A two-pole, three-phase stator needs its coils: 4 kW from 380 V, 300 Hz and at most 8 A, with water cooling around the core. The core is 100 mm long with a 50 mm bore and 24 slots between 2 mm teeth. Inside their 0.2 mm liners the slots are free out to 32.0 mm radius; a 0.3 mm paper wedge lines the part from 25.8 to 28.3 mm. Liners stand 3 mm out of the core.

Beyond each core end there are 26.5 mm to earthed metal, inside a 79 mm bore. A 49.3 mm rotor must pass through from the front. 2,000 sets a year.

Current sets the wire and voltage sets the turns. With 72 turns a phase, each slot holds 18 turns of two 0.71 mm enamelled wires. At 8 A that is 8 / 0.79 = 10 A/mm², which suits a water-cooled core. The bare copper takes 14 mm² of about 29 mm², so the slots are half full and the coils can still be drawn in.

The coil sides fill the lined slots and the inside of the wedges. They run on past the liners into the end turns, which are laced and varnished into firm rings. Each ring is 70 mm outside and reaches 22 mm from the core, which leaves 4.5 mm to earthed metal both around and beyond it. Its 53 mm bore stays clear of the stator bore, so the rotor slides through without touching wire.

The part in CadQuery (millimetres):

```python
"""Winding."""

from math import cos, radians, tan
import cadquery as cq

STACK_L = 100
SLOTS = 24
SLOT_TOP = 25.8
SLOT_FLOOR = 32.2
SLOT_R = 1
TOOTH = 2
LINER_T, WEDGE_T, WEDGE_R, WEDGE_LEG, CUFF = 0.2, 0.3, 0.6, 2.5, 3
WEDGE_END, LINER_L = SLOT_TOP + WEDGE_LEG, STACK_L + 2 * CUFF
END_TURN_D, END_TURN_BORE, END_TURN_L = 70, 53, 22


def ring(d, bore, length, edge, z):
    return (
        cq.Workplane("XY", origin=(0, 0, z))
        .circle(d / 2)
        .circle(bore / 2)
        .extrude(length)
        .faces("|Z")
        .edges()
        .fillet(edge)
    )


def slot_side(top, floor, inset):
    """The flank of a parallel-sided stator tooth."""
    half = radians(180 / SLOTS)
    return [(x, x * tan(half) - (TOOTH / 2 + inset) / cos(half)) for x in (top, floor)]


def slot_bar(side):
    return (
        cq.Workplane("XY", origin=(0, 0, -2 * CUFF))
        .polyline([(x, -y) for x, y in side] + side[::-1])
        .close()
        .extrude(LINER_L + 2 * CUFF)
    )


def slot_section(top, inset=0):
    side = slot_side(top, SLOT_FLOOR - inset, inset)
    return slot_bar(side).edges("|Z and >X").fillet(SLOT_R - inset)


def wedge_section(inset=0):
    side = slot_side(SLOT_TOP + inset, WEDGE_END, LINER_T + inset)
    return slot_bar(side).edges("|Z and <X").fillet(WEDGE_R - inset)


end_turns = ring(END_TURN_D, END_TURN_BORE, END_TURN_L - CUFF, 2, -END_TURN_L).union(
    ring(END_TURN_D, END_TURN_BORE, END_TURN_L - CUFF, 2, STACK_L + CUFF)
)
coil_side = slot_section(WEDGE_END, LINER_T).union(wedge_section(WEDGE_T))
coil_sides = (
    cq.Workplane("XY")
    .polarArray(0, 0, 360, SLOTS)
    .eachpoint(lambda loc: coil_side.val().moved(loc))
)
winding = end_turns.union(coil_sides)

result = winding
```
